- Guides two motor leads, 6 and 5 mm thick, out of a robot's wrist pivot and winds them as the wrist swings through 245°, so that they bend and don't twist.
- It is fixed to the pivot's end face, a ring 85 mm across outside and 54 mm inside. The leads come up on the axis through a 22 mm bore, 18.5 mm below that face, one beside the other.
- The face has two M3 threads, 8 mm deep, opposite each other on a 62 mm circle.
- Room: 104 mm across; a cover lies 22 mm from the face.
- The leads may bend no tighter than 18 mm at their middle, and must not slip between drum and face.
- Light pull from the leads; up to about 60 °C beside a reducer.
- 150 a year.

The leads begin their first 18 mm bend in the pivot's recess, and must reach the rim within 22 mm of its face. That calls for a curved slot. Printing makes it with no mould, which suits 150 a year, and ASA stays firm at 60 °C.

The leads rise through a 24 mm hole and enter a slot 6 mm wide, as wide as the thicker lead. The slot follows an 18 mm arc and runs out into the rim. The rim is 73 mm across, so the 6 mm lead winds at about 39.6 mm from the axis.

A lead that rises on the axis needs 18 mm to lie flat, but the slot turns aside after 12 mm. Over an unbroken flange the two bends would overlap, and the radius would fall to about 13 mm. So the slot goes through the flange as well, from the hole out to 26 mm from the axis, just inside the recess's 27 mm. The leads begin to bend lower in the recess and level out slowly as they turn aside, so that both bends keep to 18 mm. The lead nearer the slot needs about 22 mm of height for this, and has 26 mm from the bore to its place, 2 mm over the flange.

The drum is 19 mm high, which leaves 3 mm to the cover. Over its 3 mm flange are 16 mm for the two leads, one above the other. The flange, 92 mm across, keeps them off the pivot's face.

It is printed flange down. Slot and screw recesses open upward, so they need no support. The M3 heads sit 9 mm deep, clear of the cover.

CAD program (build123d, mm):

```python
"""Cable drum. The leads rise through its middle, turn into a slot that guides them, and come out along its rim."""

import math
from build123d import *

CLEAR = {3: 3.4, 4: 4.5, 5: 5.5, 6: 6.6, 8: 9, 10: 11, 12: 13.5, 16: 18}
WAYS = {"+X": (1, 0, 0), "-X": (-1, 0, 0), "+Y": (0, 1, 0), "-Y": (0, -1, 0), "+Z": (0, 0, 1), "-Z": (0, 0, -1)}
CENTRE = [(0, 0)]


def polar(r, degrees):
    return r * math.cos(math.radians(degrees)), r * math.sin(math.radians(degrees))


def ring(r, count, start=0):
    return [polar(r, start + 360 * k / count) for k in range(count)]


STUB_BORE = 22
LEAD_BEND, LEAD_STRAIGHT, LEAD_SLOT, DRUM_FLANGE, DRUM_HIGH, DRUM_SCREWS = 18, 12, 6, (92, 3), 19, ring(31, 2)
LEAD_R = math.hypot(LEAD_BEND, LEAD_STRAIGHT) + LEAD_BEND  # where the bend in the drum runs into its rim
SLOT_THROUGH = 26  # so far from the axis the slot goes through the flange, so that the leads can begin to bend lower in the pivot's recess


def spun(points):
    """A solid of revolution about z from (r, z) points."""
    return Solid.revolve(Face(Wire.make_polygon([(r, 0, z) for r, z in points])), 360, Axis.Z)


def rod(d, z0, z1, d1=None):
    return spun([(0, z0), (d / 2, z0), ((d1 or d) / 2, z1), (0, z1)])


def put(plane, solid, spots=CENTRE, mode=Mode.ADD):
    add([solid.moved(plane.location * Pos(x, y)) for x, y in spots], mode=mode)


def take(plane, solid, spots=CENTRE):
    put(plane, solid, spots, Mode.SUBTRACT)


half, centre, exit_angle = LEAD_SLOT / 2, Vector(LEAD_BEND, LEAD_STRAIGHT), math.degrees(math.atan2(LEAD_STRAIGHT, LEAD_BEND))
at = lambda r, degrees: centre + Vector(polar(LEAD_BEND + r, degrees))
with BuildPart() as drum:
    put(Plane.XY, rod(2 * (LEAD_R - half) - 0.2, 0, DRUM_HIGH))
    with BuildSketch(Plane.XY) as slot:
        with BuildLine():
            ThreePointArc(at(-half, 180), at(-half, 110), at(-half, exit_angle))
            Polyline(at(-half, exit_angle), at(30, exit_angle), at(30, 110), at(half, 110))
            ThreePointArc(at(half, 110), at(half, 145), at(half, 180))
            Polyline(at(half, 180), (-half, 0), (half, 0), at(-half, 180))
        make_face()
    extrude(slot.sketch, DRUM_HIGH, dir=WAYS["+Z"], mode=Mode.SUBTRACT)
    # the flange, which is the slot's floor from SLOT_THROUGH outward
    put(Plane.XY, spun([(SLOT_THROUGH, 0), (DRUM_FLANGE[0] / 2, 0), (DRUM_FLANGE[0] / 2, DRUM_FLANGE[1]), (SLOT_THROUGH, DRUM_FLANGE[1])]))
    take(Plane.XY, rod(STUB_BORE + 2, 0, DRUM_HIGH))
    take(Plane.XY, rod(CLEAR[3], 0, DRUM_HIGH), DRUM_SCREWS)
    take(Plane.XY, rod(6.5, DRUM_HIGH - 9, DRUM_HIGH), DRUM_SCREWS)

result = drum.part
```
